Behind the fin of a small payload aeroplane hangs a rudder. Datum: the hinge line, and the foot of the fin.

- Fin: 5 mm thick, 225 mm high, with a straight upright rear edge. The hinge is a tape on the port face, with a 1.5 mm gap.
- Swing: 25° to each side.
- Drive: a lever is glued under the rudder's lower end. The servo's link and this lever need the first 16 mm above the fin's foot.
- Behind the hinge, 49 mm away, the elevator is hinged lower down; keep ahead of that line.
- Area: at least 6,800 mm², for speeds up to 25 m/s.
- Servo torque at the hinge: 0.29 N m at stall.
- Thin glass cloth covers it later. Keep it light. Three a year.

At 25 m/s the air presses with 383 Pa, about 3 N over the whole surface, so stiffness matters more than strength. I rout the rudder from the same 5 mm thickness as the fin, in foam; it weighs under 6 g before the cloth.

It starts 16 mm up, above the linkage, and ends level with the fin's top, 209 mm in all. The trailing edge stands 48 mm behind the hinge at the foot and 26 mm at the top. That gives about 7,600 mm², with most of it near the foot, where the lever brings in the torque. Even with full pressure on every part the hinge moment is 0.06 N m, a fifth of what the servo gives.

With the tape on the port face, the front edge would jam when the rudder swings to starboard. It is therefore bevelled at 30°, leaving a 1.5 mm land at the tape. The trailing edge is rounded.

The model, in CadQuery:

```python
"""Rudder, lying on its port face: x aft from the hinge, -y up from the fin's foot, z to starboard."""

import math
import cadquery as cq

LAMINATE = 1.5
CLOTH = 0.1
HINGE_GAP = 1.5
BEVEL = 30
TAIL_LAND = 1.5
ARM_TOP = 15
BOOM_D = 15.875
BOOM_Z = 103
TAIL_Z, TAIL_T, FIN_T, EDGE_R = 95, 5, 5, 2
FIN_Z = BOOM_Z + BOOM_D / 2
FIN_TOP = 336
RUDDER_CHORDS = (48, 26)
SERVO_DECK_T = 4.4
SADDLE_Z = TAIL_Z + TAIL_T + CLOTH
BALL_L = 6
LINK_Z = SADDLE_Z + SERVO_DECK_T + ARM_TOP + BALL_L / 2
RUDDER_Z = LINK_Z + BALL_L / 2 + LAMINATE


def hinge_bevel(land, length):
    """What is cut from the front of a surface so that it can swing toward its upper face."""
    return (
        cq.Workplane("XZ")
        .polyline([
            (HINGE_GAP / 2, land),
            (HINGE_GAP / 2 + 20 * math.tan(math.radians(BEVEL)), land + 20),
            (-1, land + 20),
            (-1, land),
        ])
        .close()
        .extrude(length + 1, both=True)
    )


RUDDER_TRAILING_EDGE = ((RUDDER_CHORDS[0], FIN_Z - RUDDER_Z), (RUDDER_CHORDS[1], FIN_Z - FIN_TOP))


def rudder_sheet():
    """A sheet on z = 0, rounded along the trailing edge."""
    foot, head = RUDDER_TRAILING_EDGE
    return (
        cq.Workplane("XY")
        .polyline([foot, head, (HINGE_GAP / 2, head[1]), (HINGE_GAP / 2, foot[1])])
        .close()
        .extrude(FIN_T)
        .faces(">X")
        .edges("#Z")
        .fillet(EDGE_R)
    )


rudder = rudder_sheet().cut(hinge_bevel(TAIL_LAND, FIN_TOP))

result = rudder
```
